Please design the seat for the pan bearing of a robot's camera turret. It hangs in the plastic hood, and the pan servo hangs from it.

Datum: the pan axis and the plane of the servo's lugs, X forward, Z up. The servo's case is 20 mm wide, with its upright edges rounded to 1.5 mm, runs from X -30 to 10 and rises to Z 8.5. Its lugs take M3 screws from below at X 14 and -34, Y ±5. The bearing, a 6805-2RS of 25 x 37 x 7 mm, sits from Z 9.5 to 16.5; its inner ring turns. The turret's hub sits in that ring and fits round the servo's horn, which centres the servo.

The hood's seat is at Z 4.5, with M3 threads at X 14 and -20, Y ±24. It leaves a recess of 60.6 x 59.6 mm below the seat, from X -38.8 to 21.8, and a round hole of 42.6 mm above. A cable clip needs an M3 thread at X -32, Y -24.

In a drop the turret pulls with 120 N and tilts with 8 N m. It is damp there. One per robot, 100 a year.

Servo and bearing must share one axis, and the bearing takes the turret's tilting moment. A printed seat would creep, so I mill the housing from 6061 and anodise it with the seat masked.

A foot 60 x 59 mm and 4.5 mm thick lies against the hood from below. A boss 42 mm across rises through the hood's hole and ends flush with the bearing. The seat is 37.02 mm, bored to +0.025/0, which leaves room for retaining compound. Below it the bore narrows to 34 mm, a shoulder that carries the outer ring alone and leaves the inner one free. The servo's pocket cuts this shoulder away over about 75° at the back; the rest of it and the compound hold the ring.

The servo's case rises into a pocket 22 x 42 mm, open from below, with 1 mm of air along its sides and 0.6 mm at its corners, so only its lugs touch. They are screwed to the underside, into threads in the aluminium, once the hub has centred the servo.

Four clearance holes take the screws to the hood. The 8 N m over their 34 mm spacing, with the weight, gives about 150 N on each front screw.

The model, in CadQuery:

```python
"""Pan housing."""

import cadquery as cq

SIDES = (1, -1)  # left, right
M3_CLEAR = 3.4
LEAD_IN = 0.4
BOND = 0.02
CLIP_SCREW = (-32, -24)
SERVO_NOSE = 10
SERVO_TAIL = 30
SERVO_W = 20
SERVO_HOLES = [(x, s * 5) for x in (SERVO_NOSE + 4, -SERVO_TAIL - 4) for s in SIDES]
PAN_BRG_D = 37
PAN_BRG_W = 7
PAN_BRG_Z = 140
HOUSING_Z, HOUSING_R, HOUSING_FOOT, HOUSING_HOLES = 130.5, 21, 4.5, [(x, side * 24) for x in (14, -20) for side in SIDES]
HOUSING_BASE = (59, -38.5, 21.5, 5)  # width, back, front, radius


def turned(profile):
    """A profile of (radius, z) revolved about Z."""
    return cq.Workplane("XZ").polyline(profile).close().revolve(360, (0, 0), (0, 1))


def block(sizes, height):
    """A rounded plate standing on z = 0, from its width, its two ends along X and its radius."""
    width, low, top, r = sizes
    return (
        cq.Workplane("XY")
        .box(top - low, width, height, centered=(True, True, False))
        .edges("|Z")
        .fillet(r)
        .translate(((low + top) / 2, 0, 0))
    )


HOUSING_SEAT, HOUSING_BORE, HOUSING_WAY_D, HOUSING_RELIEF = PAN_BRG_Z - HOUSING_Z, PAN_BRG_D + BOND, 34, 1
SERVO_POCKET = (SERVO_W + 2, -SERVO_TAIL - 1, SERVO_NOSE + 1, 3.5)  # width, back, front, radius
HOUSING_TAPPED = [*SERVO_HOLES, CLIP_SCREW]

r, way, top = HOUSING_BORE / 2, HOUSING_WAY_D / 2, HOUSING_SEAT + PAN_BRG_W
housing = (
    block(HOUSING_BASE, HOUSING_FOOT)
    .union(turned([(0, 0), (HOUSING_R, 0), (HOUSING_R, top - LEAD_IN), (HOUSING_R - LEAD_IN, top), (0, top)]))
    .cut(turned([(0, HOUSING_SEAT - HOUSING_RELIEF), (way, HOUSING_SEAT - HOUSING_RELIEF), (way, HOUSING_SEAT), (r, HOUSING_SEAT), (r, top - LEAD_IN), (r + LEAD_IN, top), (0, top)]))
    .cut(block(SERVO_POCKET, HOUSING_SEAT + 0.2))
    .cut(cq.Workplane("XY").pushPoints(HOUSING_HOLES).circle(M3_CLEAR / 2).extrude(HOUSING_FOOT))
    .cut(cq.Workplane("XY").pushPoints(HOUSING_TAPPED).circle(3 / 2).extrude(HOUSING_SEAT))
)

result = housing
```
